An upright post on a robot's top cover carries a cable chain, and its cables come up through the post. Design the piece that fixes it to the frame. Positions count from the post's axis.

- The post is 40 mm square steel tube with 3 mm walls, welded on.
- The frame's beam lies under the 2 mm cover sheet. It is 40 mm wide, with its centreline 42 mm in front of the axis.
- The beam has two M8 threads on that centreline, 38 mm to the left and 34 mm to the right.
- Ten leads pass up the post through a split grommet made for a 30 mm hole in an 8 mm wall.
- A snagged hose may pull with 100 N, 350 mm up, in any direction.
- Outdoors at times; 100 a year.

The cables must come up beside the beam, so the post can't stand on it. The foot is therefore a flat plate that reaches back from the beam and carries the post on its overhang.

The pull gives 100 x 0.35 = 35 N·m. At the beam's rear edge the plate is 100 wide and 8 thick, or 1,067 mm³, and sees 33 MPa. The screws sit 20 from the edge they tip about, so each takes about 0.9 kN, little for M8.

The 8 thickness also suits the grommet, whose 30 hole lies on the post's axis, 7 behind the beam. The plate is laser-cut from S235 with its holes and rounded corners in one pass, needs no folding, and is powder-coated after welding to the post.

The part in build123d (millimetres):

```python
"""Bracket foot. x and y count from the robot's middle, so the post's axis stands at (-262, 272); the front is -y, and the underside lies on z = 0."""

from functools import cache
from build123d import *

CLEAR = {3: 3.4, 4: 4.5, 5: 5.5, 6: 6.6, 8: 9, 10: 11, 12: 13.5}
EYE_Y = 230
BRACKET_POST_AT = (-262, 272)
BRACKET_FOOT = (100, 100, 8)
BRACKET_FOOT_AT = (-264, 255)
BRACKET_FOOT_PITCH = 72
CUT, LOW = Mode.SUBTRACT, (Align.CENTER, Align.CENTER, Align.MIN)
UP = (0, 0, 1)
MIDDLE = [(0, 0)]


def grid(dx, dy, x=0, y=0):
    """The corners of a rectangle about (x, y); two points if one side is 0."""
    return sorted({(x + i * dx / 2, y + j * dy / 2) for i in (-1, 1) for j in (-1, 1)})


def space(point, level, way):
    """A point given across the axis of way, at level along that axis."""
    a, b = point
    return (level, a, b) if way[0] else (a, level, b) if way[1] else (a, b, level)


def facing(points, level, way=UP):
    return [Location(Plane(origin=space(p, level, way), z_dir=way)) for p in points]


def rod(d, start, end, points=MIDDLE, way=UP, mode=Mode.ADD):
    with Locations(*facing(points, start, way)):
        Cylinder(d / 2, end - start, align=LOW, mode=mode)


def holes(d, start, end, points=MIDDLE, way=UP):
    rod(d, start, end, points, way, CUT)


def plate(w, d, t, radius, x=0, y=0, z=0, mode=Mode.ADD):
    with BuildSketch(Plane.XY.offset(z)) as outline:
        with Locations((x, y)):
            RectangleRounded(w, d, radius)
    extrude(outline.sketch, amount=t, mode=mode)


BRACKET_SCREWS = grid(BRACKET_FOOT_PITCH, 0, BRACKET_FOOT_AT[0], EYE_Y)
BRACKET_HOLE = 30


@cache
def make_bracket_foot():
    with BuildPart() as part:  # screwed through the deck onto the frame's beam
        plate(*BRACKET_FOOT, 8, *BRACKET_FOOT_AT)
        holes(BRACKET_HOLE, 0, BRACKET_FOOT[2], [BRACKET_POST_AT])
        holes(CLEAR[8], 0, BRACKET_FOOT[2], BRACKET_SCREWS)
    return part.part


result = make_bracket_foot()
```
